In a robot arm, the forearm leaves the elbow joint at a right angle. This part makes the turn. Datum: the joint's output face, z = 0, and the joint's axis.

- Joint: 120 mm across; its flange has a 98 mm pilot, 2.5 mm high, and holds twelve M4 screws on a 106 mm circle. Within the pilot a 37 mm hub reaches z = 3.8, and a 23 mm boss, from which the leads come, z = 8.
- Forearm tube: 85 mm outside, bored to 80.5 mm for 31 mm. Its axis crosses at z = 54.8 and its end lies 86 mm from the joint's axis. Two opposite 3 mm pins sit 5 mm from that end.
- Lid: closes the far end on a rim sloped 15°, with its middle at z = 89.9 and its high side toward the tube. It is screwed to four pillars that stand at z = 18 on a 96 mm circle, with M3 studs.
- Three leads run from joint to tube. The part itself carries the arm's earth, from the joint's bare face to the tube's pins.
- Emergency stops bend it with up to 340 N m.
- IP54, 3,000 a year.

A hollow T-shape with a floor, bosses and a smooth blend suits die casting at 3,000 a year. A380 is cast with three slides: one from the joint, one from the lid's end and one along the forearm. Only seats, threads and pin holes are machined, and the outside is powder coated. The machined faces stay bare, for the earth and the glue.

The barrel is 120 mm across, like the joint. Draft lets its wall grow from about 2.8 mm at the rim to 4.3 mm at the floor. The floor has a 44 mm hole for the leads and the joint's 37 mm hub. Twelve bosses, which end at z = 18, hold the M4 threads; four of them reach further in and also carry the pillars' M3 threads.

The spigot is 80.4 mm across and 30 mm long, so the tube can be glued on with 0.05 mm a side, and pinned. At its root the wall is about 3.1 mm, and 340 N m gives 340,000 / 14,200 = 24 MPa.

CAD program (FreeCAD, mm):

```python
"""Elbow corner."""

import math

import FreeCAD as App
import Part
from FreeCAD import Vector

WRIST_OFFSET = 163.9
WRIST_LENGTH = 115.7
PITCH = {3: 0.5, 4: 0.7}
TAP_DEPTH = {3: 7.5, 4: 9.5}
DRILL_POINT = 140
TUBE_BOND = 0.1
LEAD = 0.5  # lead-in chamfer
STOCK = 0.5
DRAFT = 1
RIB_DRAFT = 1.5
PILOT_DEPTH = 3
RIB = 3
PLATE_T = 3
PLATE_LIFT = 11.5
SPACER = 12
BOARD_T = 1.6
LID_SCREW = 3

TWELVE, FOUR = tuple(range(15, 360, 30)), (45, 135, 225, 315)

# The large joint module
LARGE_A = 89.3  # output face to the branch's axis
LARGE_B = 86.7  # joint axis to the side face

# The medium joint module
R = 60  # barrel and branch
A = 73  # output face to the branch's axis
RIM = 48  # branch's axis to the middle of the sloping rim
SLOPE = 15
TOP = 78  # branch's axis to the lid's crown
LID_R, LID_ANGLES = 48, FOUR
SEAM_M, SEAM_R, SEAM_ANGLES = 4, 53, TWELVE
WALL = 2.6
PILOT_R = 49
Z_STAR = 93
PILLAR = 18
Z_PILLAR = Z_STAR + PLATE_LIFT + PLATE_T + SPACER + BOARD_T + PILLAR

FORE_D = 85
FORE_WALL = 2.5
SPIGOT = 30
TUBE_SKIM, CROSS_PIN, CROSS_PIN_L, CROSS_PIN_Z, CROSS_PIN_ANGLES = 0.25, 3, 6, 5, (0, 180)  # each tube end is bored, faced, bonded and pinned
CORNER_A = LARGE_A + LARGE_B - A - (WRIST_OFFSET - WRIST_LENGTH)
CORNER_B, CORNER_SPREAD, CORNER_CROTCH, CORNER_POST, CORNER_PILLAR, CORNER_HOLE = 86, 50, 5, 18, 90, 22
CORNER_LID = CORNER_POST + CORNER_PILLAR - Z_PILLAR  # the medium lid's place on the corner

ORIGIN, X, Y, Z = Vector(0, 0, 0), Vector(1, 0, 0), Vector(0, 1, 0), Vector(0, 0, 1)


def tan(degrees):
    return math.tan(math.radians(degrees))


def polar(r, angle):
    return r * math.cos(math.radians(angle)), r * math.sin(math.radians(angle))


def circle_of(r, angles, z=0):
    return [Vector(*polar(r, a), z) for a in angles]


def revolved(*corners):
    """A round piece about z, from half its section as (radius, z)."""
    points = [Vector(r, 0, z) for r, z in corners]
    return Part.Face(Part.makePolygon(points + points[:1])).revolve(ORIGIN, Z, 360)


def tapped(m):
    """A blind thread down from z = 0, with its tap drill."""
    depth, core = TAP_DEPTH[m], (m - PITCH[m]) / 2
    floor = depth + 2 * PITCH[m]
    return revolved((0, 0), (m / 2, 0), (m / 2, -depth), (core, -depth), (core, -floor), (0, -floor - core / tan(DRILL_POINT / 2)))


def boss(width, r0, r1, z0, z1, draft=RIB_DRAFT):
    """A drafted boss at r0, tied along +x to the wall at r1."""
    wires = []
    for z in (z0, z1):
        w = width / 2 + (z1 - z) * tan(draft)
        nose = Part.Arc(Vector(r0, w, z), Vector(r0 - w, 0, z), Vector(r0, -w, z)).toShape()
        sides = Part.makePolygon([Vector(r0, -w, z), Vector(r1, -w, z), Vector(r1, w, z), Vector(r0, w, z)])
        wires.append(Part.Wire([nose] + sides.Edges))
    return Part.makeLoft(wires, True, True)


def tee(r, branch, a, b, z0, z1, crotch, spread):
    """A barrel with a side branch that flows into it: the blend is tight in the crotch and broad on the flanks."""
    around, rows = 48, [[] for _ in range(7)]
    for k in range(around):
        down, across = polar(1, k * 360 / around)
        swing = math.asin(spread / r * across)
        normal = Vector(math.cos(swing), math.sin(swing), 0)
        start = Vector(b, branch * across, a - branch * down)
        end = normal * r + Vector(0, 0, a - (branch + crotch) * down * (1 + 0.3 * across**2 * (branch / r) ** 4))
        mitre = Vector(math.sqrt(r**2 - (0.96 * branch * across) ** 2), start.y, start.z)
        lean = mitre - end - normal * (mitre - end).dot(normal)
        curve = Part.BezierCurve()
        curve.setPoles([start, start + (mitre - start) * 0.75, end + lean * 0.75, end])
        for row, point in zip(rows, curve.toShape().discretize(len(rows))):
            row.append(point)

    loops = []
    for row in rows:
        spline = Part.BSplineCurve()
        spline.interpolate(Points=row, PeriodicFlag=True, Parameters=[float(k) for k in range(around + 1)])
        loops.append(Part.Wire([spline.toShape()]))

    # drawn downward, the barrel has its seam at -x, clear of the branch
    barrel = Part.makeCylinder(r, z1 - z0, Vector(0, 0, z1), Vector(0, 0, -1))
    mantle = [f for f in barrel.Faces if isinstance(f.Surface, Part.Cylinder)][0]
    ends = [f for f in barrel.Faces if isinstance(f.Surface, Part.Plane)]
    mantle.cutHoles([loops[-1]])
    mantle.fix(1e-7, 1e-7, 1e-7)
    blend = Part.makeLoft(loops, False, False, False, 8)
    skin = Part.Compound([mantle] + blend.Faces + [Part.Face(loops[0])] + ends)
    skin.sewShape()
    solid = Part.Solid(skin.Shells[0])
    if not solid.isValid():
        solid.fix(1e-7, 1e-7, 1e-7)
    return solid


def inside_r(z):
    """The barrel's drafted inside."""
    return R - WALL - (A + R - z) * tan(DRAFT)


def pilot_recess():
    """Faces the seam at z = 0, and sinks the seat for the mating flange's pilot."""
    return revolved((0, -1), (R + 1, -1), (R + 1, 0), (PILOT_R + LEAD, 0), (PILOT_R, LEAD), (PILOT_R, PILOT_DEPTH), (0, PILOT_DEPTH))


def spigot_r(d, wall):
    return d / 2 - wall + TUBE_SKIM - TUBE_BOND / 2


def cross_pins(d, z):
    """Holes through a tube's skin. The pins keep the axes at its two ends parallel, back up the bond, and carry the earth across it."""
    length = 4 * CROSS_PIN_L
    pin = Part.makeCylinder(CROSS_PIN / 2, length, Vector(d / 2 - length / 2, 0, z), X)
    return [pin.rotated(ORIGIN, Z, angle) for angle in CROSS_PIN_ANGLES]


CORNER_SPIGOT = spigot_r(FORE_D, FORE_WALL)
CORNER_BRANCH = App.Placement(Vector(CORNER_B, 0, CORNER_A), App.Rotation(Y, 90)).toMatrix()


def corner_skin():
    body = tee(R, FORE_D / 2 + 0.5, CORNER_A, CORNER_B + STOCK, -STOCK, A + TOP, CORNER_CROTCH, CORNER_SPREAD)
    rim_place = App.Placement(Vector(0, 0, A + RIM + CORNER_LID), App.Rotation(Y, -SLOPE))
    above = Part.makeBox(4 * R, 4 * R, 3 * R, Vector(-2 * R, -2 * R, 0)).transformed(rim_place.toMatrix())
    spigot = Part.makeCylinder(CORNER_SPIGOT + STOCK, SPIGOT).transformed(CORNER_BRANCH)
    return body.cut(above).fuse(spigot).removeSplitter()


def corner_rooms():
    """What its three slides form: the pilot, the barrel, and the way into the forearm."""
    floor, top = PILOT_DEPTH + RIB, A + TOP + CORNER_LID
    pilot = revolved((0, -STOCK - 1), (PILOT_R - STOCK, -STOCK - 1), (PILOT_R - STOCK - 0.2, PILOT_DEPTH + 0.5), (CORNER_HOLE, PILOT_DEPTH + 0.5),
                     (CORNER_HOLE - 0.3, floor), (0, floor))

    barrel = Part.makeCone(inside_r(floor - CORNER_LID), inside_r(top - CORNER_LID), top - floor, Vector(0, 0, floor))
    barrel = barrel.makeFillet(2, [e for e in barrel.Edges if e.BoundBox.ZMax < floor + 0.1])
    bosses = []
    for angle in SEAM_ANGLES:
        post = boss(SEAM_M + 3, LID_R if angle in LID_ANGLES else SEAM_R, R, floor - 1, CORNER_POST)
        bosses.append(post.rotated(ORIGIN, Z, angle))
    barrel = barrel.cut(bosses)

    way = Part.makeCone(CORNER_SPIGOT - 4, CORNER_SPIGOT - 2.6, 80, Vector(0, 0, SPIGOT + 1 - 80)).transformed(CORNER_BRANCH)
    return pilot, barrel, way


spigot_cut = revolved((CORNER_SPIGOT, 0), (R, 0), (R, SPIGOT), (CORNER_SPIGOT - LEAD, SPIGOT), (CORNER_SPIGOT, SPIGOT - LEAD))

corner = corner_skin()
for room in corner_rooms():
    corner = corner.cut(room)
corner = corner.cut(pilot_recess())
corner = corner.cut(spigot_cut.transformed(CORNER_BRANCH))

seam_hole = tapped(SEAM_M).rotated(ORIGIN, X, 180)
corner = corner.cut([seam_hole.translated(p) for p in circle_of(SEAM_R, SEAM_ANGLES)])
lid_hole = tapped(LID_SCREW)
corner = corner.cut([lid_hole.translated(p) for p in circle_of(LID_R, LID_ANGLES, CORNER_POST)])
corner = corner.cut([pin.transformed(CORNER_BRANCH) for pin in cross_pins(FORE_D, CROSS_PIN_Z)])

result = corner.removeSplitter()
Part.show(result)
```
